In the probe carriage, eight sliding carriers ride on five ground shafts of 6 mm. This plate holds the shafts' rear ends and ties the two side plates together.

Seen from the front, x runs right and z up, from the carriage's datum. Shaft centres are at x = -13 and z = 664, 676, 696, 708 and 770. The shafts reach 4 mm beyond the plate's front face. The side plates' inner faces are at x = -42 and x = 22, and both can be drilled. The right one positions the assembly: its 3 mm dowel stands out 4 mm at z = 702, 3 mm behind the front face.

Drive shafts pass below, up to z = 651, and must stay free. At the rear end of the carriage's travel the plate also passes over the bracket of their motors, which reaches up to z = 656. With all probes pushing, the shafts load the plate with 160 N vertically, at most 55 N on one. One per machine, 200 a year.

What matters is the pattern of five bores, because the carriers bind if the shafts are not parallel to those of the opposite plate. I mill the plate from an aluminium block and bore all five in one set-up, to 6.02 mm. They are blind, 4.1 mm deep in a 6 mm plate, so the shafts cannot walk out to the rear. The worst shaft presses with 55/(6 × 4) = 2.3 MPa.

The plate is 64 mm wide, to fill the space between the side plates, and runs from z = 657 to 778. That leaves 6 mm over the drive shafts, but only 1 mm over the motors' bracket, so the lower edge must not come down any further. Above the top bore there are 5 mm of metal. A 36 × 26 mm window takes out weight where no shaft sits.

Each side edge has two M3 threads, 64 mm apart. The 160 N acts 35 mm from the right side plate; if that plate held it alone, one screw would be pulled with about 90 N. A 3.02 mm hole in the right edge takes the dowel.

CAD program (CadQuery, mm):

```python
"""End plate."""

import cadquery as cq

SLIP = 0.02
END_DOWEL = (3, 10)
END_DOWEL_Z = 702
POD_X = (22, 28)
GUIDE_AT = [(-13, z) for z in (770, 664, 676, 696, 708)]
END_Z = (657, 778)
END = 6
GUIDE_BORE = 6.02
GUIDE_SEAT = 4
END_SCREW_Z = (686, 750)
SPAN_X = (-48, -42)
M3_PITCH = 0.5


def mid(span):
    return (span[0] + span[1]) / 2


def tapped(body, plane, points, d, depth, pitch):
    """A thread, and its core hole two pitches deeper."""
    return (
        body.copyWorkplane(plane)
        .pushPoints(points)
        .hole(d, depth)
        .pushPoints(points)
        .hole(d - pitch, depth + 2 * pitch)
    )


def make_end_plate():
    left, right = SPAN_X[1], POD_X[0]
    window = (
        cq.Workplane("XZ")
        .pushPoints([(-10, 731)])
        .rect(36, 26)
        .extrude(-END)
        .edges("|Y")
        .fillet(6)
    )
    plate = (
        cq.Workplane("XZ")
        .pushPoints([((left + right) / 2, mid(END_Z))])
        .rect(right - left, END_Z[1] - END_Z[0])
        .extrude(-END)
        .edges("|Y")
        .fillet(2)
        .cut(window)
        .pushPoints(GUIDE_AT)
        .hole(GUIDE_BORE, GUIDE_SEAT + 0.1)
    )
    left_side = cq.Workplane("ZY", origin=(left, 0, 0))
    right_side = cq.Workplane("YZ", origin=(right, 0, 0))
    plate = tapped(plate, left_side, [(z, END / 2) for z in END_SCREW_Z], 3, 9, M3_PITCH)
    plate = tapped(plate, right_side, [(END / 2, z) for z in END_SCREW_Z], 3, 9, M3_PITCH)
    return (
        plate.copyWorkplane(right_side)
        .pushPoints([(END / 2, END_DOWEL_Z)])
        .hole(END_DOWEL[0] + SLIP, 5)
    )


result = make_end_plate()
```
